To lock a sliding garden shade, a hand lever presses a rubber pad against an upright 16 mm guide tube, and it must stay shut by itself, open without tools and need no more than 50 N. It turns on a 4 mm steel rivet whose axis is 19.5 mm from the guide's, between lugs 14.5 mm apart at the rivet; the free pad's outer face is 5.5 mm from the rivet's axis and should be pressed in by just under 2 mm, which takes about 200 N. When shut, it may rest on the slider's lower rim, 12.5 mm in radius about the guide and centred 20.5 mm below the rivet; 40,000 a year work outdoors.

Pressing, staying shut and clearing the pad can all come from one off-centre disc.

- **Cam:** 5.5 mm in radius, set 2 mm off the rivet. It reaches 7.5 mm at dead centre and 7.4 mm when shut, 15° beyond. The pad's push then holds the lever against the rim. Opened by 130°, the cam reaches only 4.7 mm and leaves the pad free.
- **Handle:** 4 mm thick and curved to a 30 mm radius. Its middle rests on the rim, and its tip stands about 5 mm further out, so a finger gets behind it.
- **Hand force:** at a friction of 0.7, 200 N on a 7.5 mm arm makes 1.05 Nm, about 30 N near the tip. The cam's climb adds to that, so the force must be measured.
- **Width:** 13.6 mm, to turn freely between the lugs, with a 4.2 mm bore.
- **Material:** PA6 with 30% glass, UV-stabilised, injection moulded. The mould parts at mid-width, with draft both ways.

The part in FreeCAD (millimetres):

```python
"""Cam lever. Cam lever about z, shut: the cam points to -x, and the handle lies on the slider's lower rim."""

import math

import FreeCAD as App
import Part
from FreeCAD import Vector

SLIDER_H = 44
RIM_D = 25
RIM_H = 3
PIVOT = 19.5
RIVET_D = 4
PAD_W = 14
CAM_R, CAM_THROW, CAM_OVER = 5.5, 2, 15  # it shuts 15 degrees past centre
LEVER_W, LEVER_T, LEVER_R, LEVER_ARC = PAD_W - 0.4, 4, 30, 35  # curved handle
DRAFT = 0.55  # of the mouldings

Z = Vector(0, 0, 1)
centre = Vector(RIM_D / 2 - PIVOT + LEVER_T / 2 + LEVER_R, (RIM_H - SLIDER_H) / 2, 0)


def polar(radius, angle, origin=Vector(0, 0, 0)):
    a = math.radians(angle)
    return origin + Vector(radius * math.cos(a), radius * math.sin(a), 0)


outer, inner = LEVER_R + LEVER_T / 2, LEVER_R - LEVER_T / 2
top, bottom = 180 - LEVER_ARC, 180 + LEVER_ARC

# The upper half, which narrows from the parting plane at z = 0
height = LEVER_W / 2
narrowing = height * math.tan(math.radians(DRAFT))


def handle_end(angle, start):
    """Half-round end of the handle, from the direction start on."""
    point = polar(LEVER_R, angle, centre)
    end = Part.makeCone(LEVER_T / 2, LEVER_T / 2 - narrowing, height, point, Z, 180)
    return end.rotated(point, Z, start)


cam = Part.makeCone(CAM_R, CAM_R - narrowing, height, polar(CAM_THROW, 180 - CAM_OVER), Z)

bar = Part.makeCone(outer, outer - narrowing, height, centre, Z, 2 * LEVER_ARC)
bar = bar.cut(Part.makeCone(inner, inner + narrowing, height, centre, Z))
bar = bar.rotated(centre, Z, top)
handle = bar.multiFuse([handle_end(top, top + 180), handle_end(bottom, bottom)]).removeSplitter()

upper = cam.fuse(handle).removeSplitter()
lower = upper.mirror(Vector(0, 0, 0), Z)

rivet_hole = Part.makeCylinder(RIVET_D / 2 + 0.1, LEVER_W, Vector(0, 0, -LEVER_W / 2))

result = upper.fuse(lower).cut(rivet_hole).removeSplitter()
Part.show(result)
```
